On the rear plate of a robot six push buttons release the joint brakes. Pressing one by accident lets an arm drop, so they need a guard that a fingertip can still reach through.

Datum is the middle of the row, on the plate's outer face. The plungers are 6 mm thick, 13 mm apart, and stand 4 mm out. A rubber sheet, 1.25 mm thick when squeezed, lies on the plate and grips the plungers; the guard has to press it down all round to keep coolant out. A socket's flange begins 58 mm to one side, and a screw head of 9.5 mm sits 59 mm to the other side and 20 mm up. The plate is steel, 6.35 mm thick, and can be drilled to suit. 1,200 a year.

A flat frame does the job. On top of the squeezed rubber, 5 mm of thickness puts its face 6.25 mm from the plate, so the plungers end 2.25 mm below it. A flat object laid across the guard cannot press them, but a fingertip can.

One slot of 78 × 12 mm serves all six and leaves 3 mm beside each plunger. The outline is 106 × 34 mm, which stays 5 mm short of the socket and gives the rubber a broad band to seal on. Four M4 screws sit at the corners, 44 mm out and 8 mm up or down, beyond the slot's ends. Two more sit at the middle of the long sides, 11.5 mm up and down, where their button heads of 7.6 mm end 1.7 mm short of the slot.

I cut it from 5 mm stainless steel sheet by laser. Stainless steel stands coolant, and a flat piece like this needs only its edges broken, so that they don't cut a finger.

The steel and the middle screws are there to press the rubber down all round. Squeezing the rubber from 1.5 to 1.25 mm takes about 0.5 MPa, or 5.5 N per mm along the 11 mm wide long sides. Over the 88 mm between corner screws that load would bow a guard of acetal 2.7 mm even with its ends held rigid, ten times the squeeze, and coolant could creep under the middle. Steel on the corner screws alone could still bow 0.19 mm if its ends give, which is most of the squeeze. On spans of 44 mm it bows about 0.01 mm.

The middle screws need two more holes of 4.5 mm in the rubber and two more M4 threads in the plate, at the same places. I ask these of the designers of those pieces.

CAD program (CadQuery, mm):

```python
"""Button guard, drawn in the rear plate's coordinates: the middle of the row is at GUARD_AT, x runs toward the socket and y up.
z = 0 is the guard's outer face, and z = 5 lies on the rubber."""

import cadquery as cq

CLEAR = {3: 3.4, 4: 4.5, 5: 5.5, 6: 6.6, 8: 9, 10: 11, 16: 18}

GUARD_AT = (-74, 84)
GUARD_SCREWS = [(-44, 8), (-44, -8), (0, 11.5), (0, -11.5), (44, 8), (44, -8)]  # the middle pair holds the long sides down on the rubber
# Stainless steel: acetal would bow off the rubber between the screws
THICKNESS = 5

plane = cq.Workplane("XY", origin=(*GUARD_AT, 0))

window = plane.rect(78, 12).extrude(THICKNESS).edges("|Z").fillet(5)
holes = plane.pushPoints(GUARD_SCREWS).circle(CLEAR[4] / 2).extrude(THICKNESS)

result = (
    plane.rect(106, 34)
    .extrude(THICKNESS)
    .edges("|Z")
    .fillet(9)
    .cut(window)
    .cut(holes)
)
```
